This is the outer housing of a robot-joint reducer. Heights z run from the reducer's back.

1. The arm's casting seats at z = 43.5. Its 284 H7 bore passes over everything above. Twelve M14 screws and a 10 mm taper pin on a 307 mm circle hold it; it must come off without prying.
2. Two bearing outer rings, 255 × 16 mm, have their inner ends at z = 29.5 and 74.5.
3. Forty loose pins, 10 × 38.9 mm, stand on a 229 mm circle from z = 32.5 to 71.5 and bear on steel discs. A ring 245 mm across and 2.9 mm thick stops them at each end.
4. A seal, 275 × 15 mm, has its outer face at z = 115.
5. Torque is 3,136 N m, or 15,680 in a stop.
6. At 60 °C the 0.005 mm play between pins and discs must not grow noticeably.
7. 2,000 a year.

Heat settles the metal. Aluminium would outgrow the steel discs by 114.5 × 11.5e-6 × 40 = 0.05 mm, ten times the play. Ductile iron expands almost as steel does, and sand casting suits a thick ring at 2,000 a year.

The flange is 330 × 30 mm and tapped right through. In a stop each M14 must clamp with 15,680 / (12 × 0.15 × 0.1535) = 57 kN, which grade 10.9 gives. Two M12 holes opposite each other take jacking screws.

The spigot is 284 mm for 18 mm only; the drum above is 283, so the casting slides freely until the end. The wall behind the upper bearing is 14 mm.

The bore between the grooves is 228.5 mm, so each groove wraps just over half of its pin. The grooves are bored last, from the ground bearing seats. The end recesses are 3 mm deep, so the bearings rest on the shoulders and not on the 2.9 mm rings.

The model, in CadQuery:

```python
"""Case."""

import math
import cadquery as cq

PINS = 40
PIN_CIRCLE_R = 114.5
PLATE_LIP_H = 7.5
SPACER_T = 2  # the spacer behind the lower bearing
MAIN_W = 20
PIN_ZONE = 45  # between the main bearings
LOW_Z = PLATE_LIP_H + SPACER_T + MAIN_W  # the case's lower shoulder
HIGH_Z = LOW_Z + PIN_ZONE  # the case's upper shoulder
FLANGE_Z = 13.5
FLANGE_T = 30
FLANGE_TOP = FLANGE_Z + FLANGE_T
RIM_Z = 115
EDGE = 1  # outside chamfers and large lead-ins
LEAD = 0.5  # small lead-ins
FLANGE_D = 330
FLANGE_BAND_H = 6  # the relieved band at the flange's top
FLANGE_BAND_STEP = 0.3
SPIGOT_D = 284  # h7, centres the arm's casting
SPIGOT_TOP = FLANGE_TOP + 18
SPIGOT_FILLET = 1
DRUM_D = 283
SPIGOT_LEAD_H = math.sqrt(SPIGOT_FILLET**2 - (SPIGOT_FILLET - (SPIGOT_D - DRUM_D) / 2) ** 2)  # the same round leads onto the spigot
FLANGE_BOLT_R = 153.5
FLANGE_BOLTS = 12
FLANGE_THREAD = 14
JACK_THREAD = 12
JACK_ANGLE = 315  # a second jacking hole lies opposite
FLANGE_PILOT_ANGLE = 285
PILOT_D = 9.5  # pilot for an ISO 2339 taper pin of 10, reamed together with the arm
PILOT_SINK = 10
SINK = {6: 6.6, 10: 11, 12: 12.6, 14: 14.8, 16: 17}  # countersink of each thread
LAND_D = 228.5  # the bore between the pin grooves
RECESS_D = 245  # takes a pin ring
RECESS_H = 3
GROOVE_D = 10  # H6, fine-bored true to the ground bearing seats
MAIN_OD = 255
SEAL_OD = 275
SEAL_W = 15  # the width of DIN 3760 for a shaft of 240
SEAL_Z = RIM_Z - SEAL_W


def polar(radius, angle):
    return (radius * math.cos(math.radians(angle)), radius * math.sin(math.radians(angle)))


PIN_AT = [polar(PIN_CIRCLE_R, 360 * k / PINS) for k in range(PINS)]
FLANGE_BOLT_AT = [polar(FLANGE_BOLT_R, 360 * k / FLANGE_BOLTS) for k in range(FLANGE_BOLTS)]
JACK_AT = [polar(FLANGE_BOLT_R, JACK_ANGLE + half) for half in (0, 180)]
FLANGE_PILOT_AT = polar(FLANGE_BOLT_R, FLANGE_PILOT_ANGLE)


def section(points):
    """A half section, to be revolved about z. A point with a third number is reached on an arc of that radius."""
    half = cq.Workplane("XZ").moveTo(*points[0])
    for r, z, *arc in points[1:]:
        if arc:
            half = half.radiusArc((r, z), *arc)
        else:
            half = half.lineTo(r, z)
    return half.close()


def through_hole(diameter, length, top, bottom):
    """A hole down from z = 0, countersunk to these diameters at its ends."""
    r = diameter / 2
    return section([
        (0, 0), (top / 2, 0), (r, r - top / 2), (r, bottom / 2 - r - length), (bottom / 2, -length), (0, -length),
    ]).revolve(360, (0, 0, 0), (0, 1, 0)).val()


seat, land, recess, seal = MAIN_OD / 2, LAND_D / 2, RECESS_D / 2, SEAL_OD / 2
flange, band, spigot, drum = FLANGE_D / 2, FLANGE_D / 2 - FLANGE_BAND_STEP, SPIGOT_D / 2, DRUM_D / 2
case = section([
    (seat + EDGE, FLANGE_Z), (flange - EDGE, FLANGE_Z), (flange, FLANGE_Z + EDGE), (flange, FLANGE_TOP - FLANGE_BAND_H),
    (band, FLANGE_TOP - FLANGE_BAND_H), (band, FLANGE_TOP - EDGE), (band - EDGE, FLANGE_TOP),
    (spigot + SPIGOT_FILLET, FLANGE_TOP), (spigot, FLANGE_TOP + SPIGOT_FILLET, SPIGOT_FILLET),
    (spigot, SPIGOT_TOP), (drum, SPIGOT_TOP + SPIGOT_LEAD_H, SPIGOT_FILLET),
    (drum, RIM_Z - EDGE), (drum - EDGE, RIM_Z), (seal + LEAD, RIM_Z), (seal, RIM_Z - LEAD), (seal, SEAL_Z),
    (seat + EDGE, SEAL_Z), (seat, SEAL_Z - EDGE), (seat, HIGH_Z), (recess + LEAD, HIGH_Z), (recess, HIGH_Z - LEAD), (recess, HIGH_Z - RECESS_H),
    (land, HIGH_Z - RECESS_H), (land, LOW_Z + RECESS_H + LEAD), (land + LEAD, LOW_Z + RECESS_H),
    (recess, LOW_Z + RECESS_H), (recess, LOW_Z + LEAD), (recess + LEAD, LOW_Z), (seat, LOW_Z), (seat, FLANGE_Z + EDGE),
]).revolve(360, (0, 0, 0), (0, 1, 0))

grooves = cq.Workplane("XY", origin=(0, 0, LOW_Z)).pushPoints(PIN_AT).circle(GROOVE_D / 2).extrude(PIN_ZONE)
case = case.cut(grooves)

lead_in = cq.Solid.makeCone(GROOVE_D / 2 + LEAD, GROOVE_D / 2 - LEAD, 2 * LEAD)  # the pins' lead-ins
case = case.cut(
    cq.Workplane("XY", origin=(0, 0, LOW_Z + RECESS_H)).pushPoints(PIN_AT).eachpoint(lambda loc: lead_in.moved(loc), True)
)

for places, diameter, sink in (
    (FLANGE_BOLT_AT, FLANGE_THREAD, SINK[FLANGE_THREAD]),
    (JACK_AT, JACK_THREAD, SINK[JACK_THREAD]),
    ([FLANGE_PILOT_AT], PILOT_D, PILOT_SINK),
):
    hole = through_hole(diameter, FLANGE_T, sink, sink)
    case = case.cut(
        cq.Workplane("XY", origin=(0, 0, FLANGE_TOP)).pushPoints(places).eachpoint(lambda loc: hole.moved(loc), True)
    )

result = case
```
